A field gantry's bridge rises between two upright guides in each tower. This part ties the guides together at the top and stops the bridge there. Positions run from the tower's middle, along the part.

- Guides: centres at ±375 mm; each ends in a 96 mm square plate with two M12 threads, 24 mm either side of its centre
- Legs, 80 mm square, are welded on from below at ±550 mm, leaning 13° outward
- Two rubber buffers with M8 studs hang below at ±276 mm
- Two steel stops are welded on below at ±175 mm
- On top, at the middle, sits a 15 mm antenna plate that is tapped M10 right through once it is welded on
- Load: if the hoist overruns, 40 kN upward, shared by the two stops
- Outdoors all year; a 4 mm plate is welded over each end
- Four a year

The overrun load bends the beam between the guides: 20 kN at each stop, 200 mm inside its guide, makes 4 kN m. A 100 × 100 × 5 mm square tube in S355 sees about 80 MPa from that at its middle, where the hole for the antenna plate's tap weakens the top wall.

I saw it to 1,200 mm, which leaves about 9 mm outside each leg for the weld. Everything else is drilling. The guide bolts pass through the full height, and tightening them would crush a hollow tube. So their holes are 22 mm, for steel sleeves that carry the clamping force from top to bottom.

The buffers need a full M8 thread, which a 5 mm wall can't give. Two 11 mm holes in the underside take rivet nuts. A 12 mm hole in the top wall lets the antenna plate's tap run out.

The model, in CadQuery:

```python
"""Top beam. It runs along z from one end, with its underside toward +y."""

import cadquery as cq

SIDES = (-1, 1)
RIVET_HOLE = 11

STOP_HOLE = 49
GUIDE_Y = 375
GUIDE_W = 100
BEAM_WALL = 5
BEAM_L = 1200
CAP_BOLTS = [(0, -24), (0, 24)]
BEAM_SLEEVE = 22
BUFFER_Y = GUIDE_Y - GUIDE_W / 2 - STOP_HOLE


def bar(w, r):
    """A square bar with rounded corners, as long as the beam."""
    return cq.Workplane("XY").rect(w, w).extrude(BEAM_L).edges("|Z").fillet(r)


half, middle = GUIDE_W / 2, BEAM_L / 2
across_y = cq.Workplane("XZ")  # points are (x, z), heights run along -y

beam = bar(GUIDE_W, 2 * BEAM_WALL).cut(bar(GUIDE_W - 2 * BEAM_WALL, BEAM_WALL))

sleeve_holes = (
    across_y.pushPoints([(x, middle + s * GUIDE_Y + y) for s in SIDES for x, y in CAP_BOLTS])
    .circle(BEAM_SLEEVE / 2)
    .extrude(half, both=True)
)
rivet_holes = (
    across_y.pushPoints([(0, middle + s * BUFFER_Y) for s in SIDES])
    .circle(RIVET_HOLE / 2)
    .extrude(-half)
)
antenna_hole = across_y.center(0, middle).circle(12 / 2).extrude(half)  # the antenna plate's tap runs out here

result = beam.cut(sleeve_holes).cut(rivet_holes).cut(antenna_hole)
```
